The frame holds a polyester cloth of 180 µm, 0.3 mm thick, over the dirt chamber of a pool cleaner and is lifted out by the owner for rinsing. With heights from the pool floor, the chamber's wall ends at z 67, where it is 1.7 mm thick and measures 264 × 236 mm outside with 35 mm corners; ramps on each side, 70 mm either way from its middle, stand 0.8 mm proud near the top. A 5 mm sponge cord must seal on that wall and be squeezed by a third, ribs of the hood press down at z 79.3, a grille at z 79.5 can back the frame when the cloth clogs and 5.6 kPa pushes it up, and 20,000 a year are needed for chlorinated water.

A clogged cloth of about 550 cm² sees 5.6 kPa × 0.055 m² = 308 N, more than a light frame can span alone. So I give it three cross ribs and two long ribs that rise to z 79.3, where the grille backs them after 0.2 mm.

It is injection moulded in PP, which stands chlorine and gives a little in the owner's hands. The cloth is laid in the mould and the frame is moulded round it.

A groove 4.8 mm wide grips the 5 mm cord. Its floor stands 3.3 mm above the wall, which squeezes the cord by a third. The outer skirt reaches down 9 mm and finds the ramps with 0.6 mm of play; the inner one is 6 mm. Above the groove a 2 mm upright rim carries the hood's pressure straight down to the cord. The openings leave about 450 cm² of free cloth.

The part in CadQuery (millimetres):

```python
"""Filter frame. A groove with the seal in it straddles the wall of the debris chamber. The hood's ribs press on its rim, and the grille backs its ribs.
Z 0 is the groove's floor, 70.3 above the pool floor."""

from math import radians, tan
import cadquery as cq

WALL, DRAFT = 2.5, 0.7
SIDES = (1, -1)
FENCE_X = 132
FENCE_Y = 118
FENCE_R = 35
FENCE_Z = 67
FENCE_WALL = 2.2
MESH_THICK, MESH_INSET, FILTER_PITCH, FILTER_SKIRT = 0.3, 6.5, (62, 74), 9
SEAL_CORD, FILTER_Z, FILTER_TOP = 5, FENCE_Z + 3.3, 79.3


def rounded(size, corner):
    """A rectangle with rounded corners."""
    return cq.Sketch().rect(*size).vertices().fillet(corner).reset()


def block(at, size, z0, z1, corner=0.0, draft=DRAFT):
    """A drafted block along Z: size at z1, wider at z0."""
    grow = abs(z1 - z0) * tan(radians(draft))
    sections = []
    for z, g in ((z0, grow), (z1, 0)):
        outline = (size[0] + 2 * g, size[1] + 2 * g)
        section = rounded(outline, corner + g) if corner else cq.Sketch().rect(*outline)
        sections.append(section.moved(cq.Location((at[0], at[1], z))))
    return cq.Workplane("XY").placeSketch(*sections).loft(ruled=True)


def fence_outline(out):
    """The outline of the debris chamber's wall, so much further out."""
    return (2 * (FENCE_X + out), 2 * (FENCE_Y + out)), FENCE_R + out


def make_mesh():
    """Polyester cloth, 180 micron."""
    return cq.Workplane("XY").placeSketch(rounded(*fence_outline(-MESH_INSET))).extrude(MESH_THICK)


def fence_ring(inner, outer, root, tip):
    """A drafted wall that follows the debris chamber's, from inner to outer at its root."""
    lean = abs(tip - root) * tan(radians(DRAFT))
    (size, corner), (room, room_corner) = fence_outline(outer - lean), fence_outline(inner)
    return block((0, 0), size, root, tip, corner).cut(block((0, 0), room, tip, root, room_corner))


top, middle, groove = FILTER_TOP - FILTER_Z, -FENCE_WALL / 2, SEAL_CORD / 2 - 0.1

openings = (
    rounded(*fence_outline(-MESH_INSET - 5))
    .rarray(FILTER_PITCH[0], 1, 3, 1)
    .rect(5, 400, mode="s")
    .reset()
    .rarray(1, FILTER_PITCH[1], 1, 2)
    .rect(400, 5, mode="s")
    .reset()
)
frame = (
    cq.Workplane("XY")
    .placeSketch(rounded(*fence_outline(middle + groove + 2)))
    .extrude(WALL)
    .cut(cq.Workplane("XY").placeSketch(openings).extrude(WALL))
    .union(fence_ring(middle + groove, middle + groove + 1.9, 0, -FILTER_SKIRT))
    .union(fence_ring(middle - groove - 1.6, middle - groove, 0, -SEAL_CORD - 1))
    .union(fence_ring(middle - 1, middle + 1, WALL, top))
)
for k in (-1, 0, 1):
    frame = frame.union(block((k * FILTER_PITCH[0], 0), (1.6, 2 * (FENCE_Y + middle)), WALL, top))
for k in SIDES:
    frame = frame.union(block((0, k * FILTER_PITCH[1] / 2), (2 * (FENCE_X + middle), 1.6), WALL, top))

result = frame.cut(make_mesh())
```
